- Hangs one wheel drive, motor and axle housing, under the chassis of a 19 kg indoor robot.
- Datum: the wheel axle's line, which runs radially, and the robot's centre. Sizes in mm.
- Chassis underside: 26 above the axle. M4 tapped holes 24 to either side, at 65 and 77 from the centre.
- Gearmotor: 37 across, on the centre's side, its face at 92. It has a 12 mm locating boss and three M3 holes on a 31 circle, one of them straight below the axle.
- Axle housing: 62 wide, 40 high, flat flange on the wheel's side. Four 3.5 mm screws at 24 to either side, 8 above and 11 below the axle; two 3.8 mm pegs at 24 to either side, level with it.
- A plastic floor lies 25 below the axle.
- Worst load: 515 N upward at 165.5 from the centre, when a wheel drops off a sill.
- 9,000 a year.

The drop decides the material. The foot bears on the chassis up to the bend, 88 mm from the centre, so the bend sees 515 × 77.5 = 39.9 N m. A strip 64 mm wide and 4 mm thick has a section modulus of 171 mm³, which gives 234 MPa. S355 carries that; S235 would be at its yield.

One laser-cut blank with one bend does the job, with a 4 mm inside radius, then zinc plating. The foot reaches back over the motor, and its screws stand beside the motor's 18.5 mm radius, where a driver gets at them from below.

Motor and housing share one upright face, so the motor's pilot is reamed to 12.02 mm and the pegs have 4 mm holes to line the two up. The motor's screws are countersunk, because the housing's flange lies flat over them. The face ends 23 mm below the axle, clear of the floor.

The model, in OpenSCAD:

```openscad
/* Wheel bracket. The origin lies on the axle's line at the motor's face, 92 mm from the robot's centre; z runs outward along the axle, y up. */

$fn = 96;

CLEAR_3 = 3.4;
CLEAR_3_5 = 4;
CLEAR_4 = 4.5;
CHASSIS_Z = 76;
WHEEL_R = 50;
BRACKET_R = 92;
BRACKET_W = 64;
BRACKET_T = 4;
WHEEL_PILOT = 12.02;
BRACKET_SCREWS = [for (x = [-24, 24], r = [65, 77]) [x, r]];
WHEEL_MOTOR_HOLES = [for (a = [30, 150, 270]) 15.5 * [cos(a), sin(a)]];  // 37 mm gearmotor, M3 on 31
WHEEL_HOUSING_HOLES = [for (x = [-24, 24], y = [-11, 8]) [x, y]];
WHEEL_PEGS = [[-24, 0], [24, 0]];

top = CHASSIS_Z - WHEEL_R;
t = BRACKET_T;
eps = 0.01;

function arc(c, r, from, to, n = 24) =
    [for (i = [0:n]) let (a = from + (to - from) * i / n) c + r * [cos(a), sin(a)]];

// The section of the bent strip, with a bend of inner radius t.
module bent() {
    c = [top - 2 * t, -t];
    polygon(concat(
        [[top, -34]],
        arc(c, 2 * t, 0, 90),
        [[-23, t], [-23, 0]],
        arc(c, t, 90, 0),
        [[top - t, -34]]
    ));
}

// A hole through the plate.
module hole(d) {
    translate([0, 0, -eps])
        cylinder(d = d, h = t + 2 * eps);
}

// A hole through the plate with a 90 degree countersink of radius r at the top.
module countersink_hole(d, r) {
    hole(d);
    translate([0, 0, t - r])
        cylinder(r1 = 0, r2 = r + eps, h = r + eps);
}

difference() {
    translate([-BRACKET_W / 2, 0, 0])
        rotate([90, 0, 90])
            linear_extrude(BRACKET_W)
                bent();

    for (p = BRACKET_SCREWS)
        translate([p[0], top + eps, p[1] - BRACKET_R])
            rotate([90, 0, 0])
                cylinder(d = CLEAR_4, h = t + 2 * eps);

    hole(WHEEL_PILOT);  // pilot of the 37 mm gearmotor

    for (p = WHEEL_MOTOR_HOLES)
        translate(p)
            countersink_hole(CLEAR_3, 3.4);

    for (p = concat(WHEEL_HOUSING_HOLES, WHEEL_PEGS))
        translate(p)
            hole(CLEAR_3_5);
}
```
